The left end of a mower's cutter bar hangs from a portal leg and carries the knife drive. This part ties them together.

Datum: the crank's axis; x outward, z up, in mm.

- Behind: a hydraulic motor to SAE A, with an 82.55 pilot 6 long and two M12 bolts 106.4 apart, one above the other. In front: a crank housing on the same bolts, with a spigot 82.4 across and 3 long. The motor's shaft slides into the crankshaft's socket with 0.02 of play.
- Portal leg, behind: M12 threads at (−32, 110) and (−32, 240). Its end plate spans x = −72 to 8 and ends at z = 270.
- Bar foot: a flat steel plate whose top is at z = −120 and which ends at x = 70.
- A 30 mm pin for the knives' rockers at (0, 165). It takes 4.8 kN sideways up to 121 in front.
- Guard: two M8 screws from the front at (−8, 243) and (44, 243), reaching in 8.
- A stone pushes the bar back with 2,000 N at z = −137.
- A rib, 8 thick and 38 to 45 deep, is welded upright on the front, along the plate's inner edge and over its full height.
- 80 a year.

Every interface lies in one plane or stands square to it, so a flat plate is enough. It is laser-cut from 10 mm S355, and the holes are drilled in a jig because the crank and the rocker pin must agree.

The thickness suits both spigots: the motor's 6 mm and the housing's 3 mm meet in one 82.8 mm bore with 1 mm to spare. That bore only locates them: with 0.25 of play on the pilot and 0.4 on the spigot, the motor could sit 0.3 mm off the crank. Its shaft in the crankshaft's socket centres it, so the bolts are tightened with the shaft in place. Ten millimetres also holds the guard's M8 threads over the full 8 mm that its screws reach in.

The plate runs from x = −76, just past the leg's end plate, to x = 70, flush with the foot. It is welded to the foot below and ends level with the leg above. The rocker pin sits in a 30.3 mm hole and is welded in. Beside the bore, the stone bends the plate with 2,000 × 137 / 1,050 = 260 MPa, below yield even without the rib.

The part in FreeCAD (millimetres):

```python
"""Left post. About the crank's axis: x runs outward, y up (the brief's z), and z forward from the plate's rear face."""

import math
import FreeCAD as App
import Part
from FreeCAD import Vector

CLEAR = {3: 3.4, 4: 4.5, 5: 5.5, 6: 6.6, 8: 9, 10: 11, 12: 13.5, 14: 15, 16: 17.5}
SAE_A_PILOT = 82.55
SAE_A_BOLTS = 106.4
PORTAL_X = -170
POST_HALF = 1538
POST_TOP = 445
POST_BOLT_ZS = (285, 415)
LEFT_POST_X = PORTAL_X + POST_HALF
BAR_Z = 30
BAR_T = 15
BAR_TOP, FOOT_T = BAR_Z + BAR_T, 10
POST_FOOT = BAR_TOP + FOOT_T
CHANNEL_W = 70
DIVIDER_HALF = POST_HALF + CHANNEL_W / 2
CRANK_X = 1400
CRANK_Z = 175
POST_T = 10
ROCKER_RISE = 165
ROCKER_PIN_D = 30
GUARD_Z = 400
GUARD_D = 30
GUARD_SCREWS = [(-26, 18), (26, 18)]
GUARD_X = PORTAL_X + DIVIDER_HALF + GUARD_D / 2


def sin(degrees):
    return math.sin(math.radians(degrees))


def cos(degrees):
    return math.cos(math.radians(degrees))


def polar(r, angle):
    return (r * cos(angle), r * sin(angle))


def circle_of(d, count, start=0):
    return [polar(d / 2, start + 360 * k / count) for k in range(count)]


def moved(points, by):
    return [(x + by[0], y + by[1]) for x, y in points]


def corner_arc(r, centre, start):
    """A quarter circle, anticlockwise from the start angle."""
    points = moved([polar(r, start + a) for a in (0, 45, 90)], centre)
    return Part.Arc(*[Vector(x, y, 0) for x, y in points]).toShape()


def holes(d, points=((0, 0),), z0=-1, z1=30):
    return [Part.makeCylinder(d / 2, z1 - z0, Vector(x, y, z0)) for x, y in points]


top, bottom = POST_TOP - CRANK_Z, POST_FOOT - CRANK_Z
profile = Part.Wire([
    Part.makeLine(Vector(-76, bottom, 0), Vector(70, bottom, 0)),
    Part.makeLine(Vector(70, bottom, 0), Vector(70, top - 10, 0)),
    corner_arc(10, (70 - 10, top - 10), 0),
    Part.makeLine(Vector(70 - 10, top, 0), Vector(-76 + 4, top, 0)),
    corner_arc(4, (-76 + 4, top - 4), 90),
    Part.makeLine(Vector(-76, top - 4, 0), Vector(-76, bottom, 0)),
])
post = Part.Face(profile).extrude(Vector(0, 0, POST_T))

cutters = holes(SAE_A_PILOT + 0.25)
cutters += holes(CLEAR[12], circle_of(SAE_A_BOLTS, 2, 90) + [(LEFT_POST_X - CRANK_X, z - CRANK_Z) for z in POST_BOLT_ZS])
cutters += holes(ROCKER_PIN_D + 0.3, [(0, ROCKER_RISE)])
cutters += holes(8, moved(GUARD_SCREWS, (GUARD_X - CRANK_X, GUARD_Z - CRANK_Z)))

result = post.cut(cutters)
Part.show(result)
```
